This piece joins a small telescope to its tilting pivot and carries a spirit level on top. Heights are from the pivot axis; depths run along that axis, from the plane of the barrel's centre line.

- Barrel: 30 mm tube, centre line at +27, soldered in.
- Level: 13 mm tube, parallel to the barrel, centre line at +51, soldered on.
- Pivot: 6 mm shoulder screw. Behind, a 12 mm washer bears at depth 3; the stand's round head beyond it has a 10 mm radius and must clear.
- In front, an arc plate seats at depth 3, with a head of 10 mm radius round the pivot. Two M2.5 screws hold it, 3 mm either side of centre and 8.3 below the pivot.
- A 12.5 mm disc spring presses backwards, 1.5 mm below that front seat, with 135 N.
- A 30 N push can act on the barrel, along the pivot axis.
- 1,000 a year; polished, indoors.

Ring, lug and saddle branch in three directions, so the band is sand cast in brass CC754S, then milled, bored, reamed and tapped.

The ring is 33 mm across and 16 mm long, bored 30.1 mm to leave a film of solder. Its underside is 10.5 mm above the pivot, so it clears the stand's head. On top, a saddle 5 mm wide is hollowed to 13.1 mm for the level tube.

The lug is 6 mm thick and reaches 12 mm below the pivot, past the two tapped holes. Its front is milled flat to 10.4 mm from the pivot, so the arc's head seats clear of the rounded corner under the ring.

A 12.7 mm seat, 1.5 mm deep, takes the disc spring. Behind it 4.5 mm of metal remains, 10 mm wide beside the pivot hole. The push bends it with 30 x 27/(10 x 4.5²/6) = 24 MPa.

The part in FreeCAD (millimetres):

```python
"""Band. Its bore runs along z; the arc seats on the lug's +x face.

The origin is on the barrel's centre line, with y up, so the pivot axis is at y = -27.
LUG_BACK to DISC_SEAT_Y are counted from the middle of the stand's thickness, negative toward the front.
"""

import FreeCAD as App
import Part
from FreeCAD import Vector

SOLDER_GAP = 0.1
PIVOT_WASHER = (12, 6.4, 1)
PIVOT_SHIM = (12, 6.05, 0.5)
PIVOT_DISC = (12.5, 6.2, 0.35, 0.5, 0.8, 135)  # DIN 2093 C; its force changes by a tenth over 0.1 either way
SEAT_T = 6.5
ARC_T = 3
ARC_SCREWS = [(-3, -8.3), (3, -8.3)]
ARC_M = 2.5
PIVOT_HEAD_T = 3.5
PIVOT_D = 6
DISC_SEAT_D = 12.7
AXIS_H, BAND_D, BAND_W, SADDLE_W = 27, 33, 16, 5
LUG_T, LUG_DROP, LUG_SEAT, BAND_FILLET = 6, 12, 10.4, 3.5
BARREL_D = 30
LEVEL_H = 24
LEVEL_D = 13
LUG_BACK = -SEAT_T / 2 - PIVOT_WASHER[2]
LUG_FRONT = LUG_BACK - LUG_T
ARC_FRONT = LUG_FRONT - ARC_T
HEAD_Y = ARC_FRONT + PIVOT_HEAD_T
DISC_SEAT_Y = HEAD_Y + PIVOT_SHIM[2] + PIVOT_DISC[3]


def make_band_outline():
    """Ring, lug and the level's saddle, seen along the telescope."""
    lug_h = AXIS_H + LUG_DROP
    lug = Part.makeBox(LUG_T, lug_h, BAND_W, Vector(-LUG_T / 2, -lug_h, -BAND_W / 2))
    saddle = Part.makeBox(SADDLE_W, LEVEL_H, BAND_W, Vector(-SADDLE_W / 2, 0, -BAND_W / 2))
    level = Part.makeCylinder((LEVEL_D + SOLDER_GAP) / 2, 2 * BAND_W, Vector(0, LEVEL_H, -BAND_W))
    ring = Part.makeCylinder(BAND_D / 2, BAND_W, Vector(0, 0, -BAND_W / 2))
    outline = ring.multiFuse([lug, saddle]).removeSplitter()
    corners = App.BoundBox(-LUG_T, -BAND_D / 2, -1, LUG_T, BAND_D / 2, 1)
    edges = [e for e in outline.Edges if corners.isInside(e.CenterOfMass)]
    return outline.makeFillet(BAND_FILLET, edges).cut(level)


bore = Part.makeCylinder((BARREL_D + SOLDER_GAP) / 2, 2 * BAND_W, Vector(0, 0, -BAND_W))
arc_seat = Part.makeBox(
    BAND_FILLET, 2 * LUG_SEAT, 2 * BAND_W, Vector(LUG_T / 2, -AXIS_H - LUG_SEAT, -BAND_W)
)

pivot_hole = Part.makeCylinder(PIVOT_D / 2, 2 * LUG_T, Vector(-LUG_T, -AXIS_H, 0), Vector(1, 0, 0))
disc_seat = Part.makeCylinder(
    DISC_SEAT_D / 2, DISC_SEAT_Y - LUG_FRONT, Vector(LUG_T / 2, -AXIS_H, 0), Vector(-1, 0, 0)
)
screw_holes = [
    Part.makeCylinder(ARC_M / 2, 2 * LUG_T, Vector(-LUG_T, -AXIS_H + y, -x), Vector(1, 0, 0))
    for x, y in ARC_SCREWS
]

band = make_band_outline()
for tool in [bore, arc_seat, pivot_hole, disc_seat] + screw_holes:
    band = band.cut(tool)

result = band.removeSplitter()
Part.show(result)
```
